- Where it goes: on the rear end of a servo motor's shaft. It carries the encoder's glass disc and holds the bearing's inner ring against the shaft's shoulder.
- Datum: the inner ring's rear face, z = 0, z to the rear. The ring is 15 mm in the bore, 21.4 outside.
- Shaft end: a stub 9.98 mm across that ends at z = 7, with an M4 thread 9.5 deep in its end. The shaft's 15 mm seat stops 0.5 mm inside the ring, at z = -0.5.
- Disc: 39 mm outside, 13 bore, 1 thick; its front face at z = 10.06. It must be shifted by up to 0.1 mm to centre its track, then glued.
- Circuit board: from z = 12.76 to 14.36, with a 10 mm hole round the axis.
- A fixed cup leaves a 22 mm hole in front of the disc.
- Speed up to 4,500 rpm both ways. The hub must be held from turning while it is fastened.
- 30,000 a year.

Everything here is round and must run true, so the hub is turned from 6061-T6 bar, with nose and bore in one chucking.

The body is 20 mm across: it covers most of the inner ring's face and clears the 22 mm hole by 1 mm all round. The 10 mm bore is 8 mm deep over a stub that stands 7 mm out of the ring, so the nose bears on the ring and never on the shaft's end. An M4 × 16 screw through a 4.3 mm hole pulls it tight and reaches 5.7 mm into the shaft's end.

The disc rests on a shoulder at z = 10.06, round a seat of 12.8 mm. Its 0.2 mm of play lets it be centred on wet glue.

The body ends at z = 12.26, 0.5 mm before the board. A 9 mm neck goes on through the board's hole to z = 17.26. Two flats, 8 mm across and 2.7 long, take a spanner against the screw's torque.

The model, in build123d:

```python
"""Encoder hub. Its nose at z = 0 clamps the rear bearing's inner ring. A spanner holds its neck while the screw is tightened."""

from build123d import *

COVER_L = 30
BRACKET_Z = COVER_L
RETAINER_T = 2.5
SHIM_T = 0.3
SHIM_NIP = 0.04
REAR_SEAT_Z = -1
RECESS_Z = REAR_SEAT_Z - SHIM_T + SHIM_NIP
STUB_D = 10
REAR_BEARING_Z = BRACKET_Z + REAR_SEAT_Z
ENCODER_Z = BRACKET_Z + RECESS_Z - RETAINER_T  # the face that carries the fixed cup
DISC_ID = 13
DISC_T = 1
DISC_Z = ENCODER_Z - 8.3
DISC_PLAY = 0.2
OPTICAL_GAP = 0.5
CHIP_T = 0.9
MASK_T = 0.3
SIGNAL_BOARD_Z = DISC_Z - OPTICAL_GAP - MASK_T - CHIP_T  # its face toward the disc
HUB_D = 20
HUB_HOLE = 4.3
HUB_BORE_L = 8
HUB_NECK_D, HUB_NECK_L, HUB_FLATS, HUB_FLATS_L = 9, 5, 8, 2.7
HUB_BODY_L = REAR_BEARING_Z - SIGNAL_BOARD_Z - 0.5
HUB_L = HUB_BODY_L + HUB_NECK_L
BELOW = (Align.CENTER, Align.CENTER, Align.MAX)


def section(*corners):
    """A half section in the XZ plane through (r, z) or (r, z, fillet radius)."""
    with BuildSketch() as flat:
        Polygon(*[c[:2] for c in corners], align=None)
        for r, z, radius in (c for c in corners if len(c) == 3):
            fillet(flat.vertices().sort_by_distance((r, z, 0))[0], radius)
    return Plane.XZ * flat.sketch


r, seat, neck, shoulder = HUB_D / 2, (DISC_ID - DISC_PLAY) / 2, HUB_NECK_D / 2, REAR_BEARING_Z - DISC_Z - DISC_T
with BuildPart() as hub:
    revolve(section((STUB_D / 2 + 0.3, 0), (r - 0.3, 0), (r, 0.3), (r, shoulder), (seat, shoulder), (seat, HUB_BODY_L - 0.3), (seat - 0.3, HUB_BODY_L), (neck, HUB_BODY_L),
                    (neck, HUB_L - 0.3), (neck - 0.3, HUB_L), (HUB_HOLE / 2, HUB_L), (HUB_HOLE / 2, HUB_BORE_L), (STUB_D / 2, HUB_BORE_L), (STUB_D / 2, 0.3)), Axis.Z)
    with Locations(*[(0, s * HUB_FLATS, HUB_L) for s in (-1, 1)]):
        Box(HUB_D, HUB_FLATS, HUB_FLATS_L, align=BELOW, mode=Mode.SUBTRACT)

result = hub.part
```
